To service a 23 kg rack server, someone grips two handles and pulls it forward on its rails. Design the handle; one goes at each end of the front.

Datum: the case's front face, at mid-height.
- Fixing room: a 4.6 mm wide slot between the case's flank and a steel bracket outside it, reaching 34 mm back. Four steel sleeves, 8 mm in diameter, cross it: 10.5 back at ±70, and 27 back at ±38. The screws clamp on the sleeves.
- The case's front corner has a 1.6 mm radius.
- In front, the handle may reach 14.5 mm inward from the bracket, as a door opening begins there. It may project 60 mm and be 177 mm high.
- Loads: 115 N forward, and 250 N outward on the grip.
- A whole hand must fit.

40,000 a year, indoors.

ABS, injection moulded, gives a comfortable closed loop in one piece. It projects 50 mm. The grip is 15 x 13.5 mm, and the opening behind it is 26 mm deep and at least 123 mm high.

The loop is hollow with 2.6 mm walls, to avoid thick sections that sink. It opens towards the case's middle, where a recess 1.8 mm deep seats a bonded cover. The tail is solid, 4.2 mm thick, with 0.4 mm pads round the sleeves that fill the slot. At the front sleeves, 250 N outward gives 250 x 53 / (160.6 x 4.2² / 6) = 28 MPa, against a yield of about 40; the hollow loop is to be tested. Forward pull bears on the sleeves, and the screws clamp steel, not plastic.

A 1.5 mm cove strengthens the tail's root and follows the case's corner. The mould parts at the tail's rim, with 1 degree of draft both ways. The handle is symmetrical about mid-height, so one mould serves both ends.

The part in CadQuery (millimetres):

```python
"""Handle, lying on its outer side: X runs back from the case's front face, Y along the height from its middle, Z inward from the bracket."""

import math

import cadquery as cq

FIT, LAP_PLAY = 0.4, 0.4  # the tail's play in the slot, which the pads fill, and how far the case's flank stands out beyond WIDTH / 2
WIDTH = 430
HEIGHT = 177
MID = HEIGHT / 2
OUTSIDE = WIDTH / 2 + LAP_PLAY
EAR_X = 220
FASCIA_FIX, WALL_FIX = (10.5, 70), (27, 38)  # the sleeves: back from the case's front face, and from mid-height
SLEEVE_D = 8
HANDLE_W, HANDLE_OUT, HANDLE_FLAT, HANDLE_FALL, HANDLE_SLANT, TAIL_L = 13.5, 50, 27, 3, 21, 34
GRIP, BACK_BAR, HANDLE_WALL, COVER_T, COVER_RIM, DRAFT = 15, 9, 2.6, 1.8, 1.3, 1
TAIL_T, COVE = EAR_X - OUTSIDE - FIT, 1.5  # solid, and clear of the case's flank
BOTH = (-1, 1)


def mirrored(half):
    return cq.Wire.makePolygon([cq.Vector(u, v, 0) for u, v in half + [(u, -v) for u, v in half[::-1]]], close=True)


def handle_outline(end=0, inset=0):
    half = [(u, MID) for u in sorted({end, 0}, reverse=True)] + [(-HANDLE_FLAT, MID - HANDLE_FALL), (-HANDLE_OUT, MID - HANDLE_SLANT)]
    outline = mirrored(half)
    if inset:
        outline = outline.offset2D(-inset, "intersection")[0]
    face = cq.Face.makeFromWires(outline)
    face = face.fillet2D(6 - inset, [v for v in face.Vertices() if v.X < -BACK_BAR])
    face = face.fillet2D(0.8, [v for v in face.Vertices() if v.X > end - inset - 0.01])
    return face.outerWire()


def handle_window(outset=0):
    half = [(-BACK_BAR, MID - GRIP), (-2 * BACK_BAR, MID - GRIP), (GRIP - HANDLE_OUT, MID - GRIP - 12)]
    face = cq.Face.makeFromWires(mirrored(half))
    window = face.fillet2D(3, face.Vertices()).outerWire()
    return window.offset2D(outset)[0] if outset else window


def drafted(wire, z, height, draft):
    """A solid from the wire at z, up or down by height, that narrows by the draft."""
    far = wire.offset2D(-abs(height) * math.tan(math.radians(draft)), "intersection")[0]
    ends = [wire.moved(cq.Location((0, 0, z))), far.moved(cq.Location((0, 0, z + height)))]
    return cq.Workplane(obj=cq.Solid.makeLoft(ends))


hollow = (
    drafted(handle_outline(inset=HANDLE_WALL), HANDLE_W, HANDLE_WALL - HANDLE_W, DRAFT)
    .cut(drafted(handle_window(HANDLE_WALL), HANDLE_W, HANDLE_WALL - HANDLE_W, -DRAFT))
    .faces("<Z").edges().fillet(0.7)
)

upper = (
    cq.Workplane("XY", origin=(0, 0, TAIL_T))
    .placeSketch(cq.Sketch().face(handle_outline()))
    .extrude(HANDLE_W - TAIL_T, taper=DRAFT)
)
handle = drafted(handle_outline(TAIL_L), TAIL_T, -TAIL_T, DRAFT).union(upper)
for height in (-TAIL_T, HANDLE_W - TAIL_T):
    handle = handle.cut(drafted(handle_window(), TAIL_T, height, -DRAFT))
handle = handle.faces("<Z").edges().fillet(0.7)

# a cove at the tail's root, in which the case's front corner lies
bulge = COVE * (1 - math.sqrt(0.5))
cove = (
    cq.Workplane("XZ")
    .moveTo(-COVE, TAIL_T - COVE)
    .lineTo(COVE, TAIL_T - COVE)
    .lineTo(COVE, TAIL_T)
    .threePointArc((bulge, TAIL_T + bulge), (0, TAIL_T + COVE))
    .lineTo(-COVE, TAIL_T + COVE)
    .close()
    .extrude(MID - 2 * COVE, both=True)
)
handle = handle.union(cove).cut(hollow)

# the cover's seat
seat = (
    cq.Workplane("XY", origin=(0, 0, HANDLE_W))
    .placeSketch(cq.Sketch().face(handle_outline(inset=COVER_RIM)).face(handle_window(COVER_RIM), mode="s"))
    .extrude(-COVER_T)
)
handle = handle.cut(seat)

# pads that bear on the case's flank round the sleeves
fixings = [(y, s * z) for y, z in (FASCIA_FIX, WALL_FIX) for s in BOTH]
pads = cq.Workplane("XY", origin=(0, 0, TAIL_T)).pushPoints(fixings).circle(6.5).extrude(FIT)
handle = handle.union(pads)
for y, z in fixings:
    sleeve = cq.Solid.makeCone(SLEEVE_D / 2 + 0.05, SLEEVE_D / 2 + 0.2, 2 * TAIL_T, pnt=cq.Vector(y, z, 0))
    handle = handle.cut(cq.Workplane(obj=sleeve))

result = handle
```
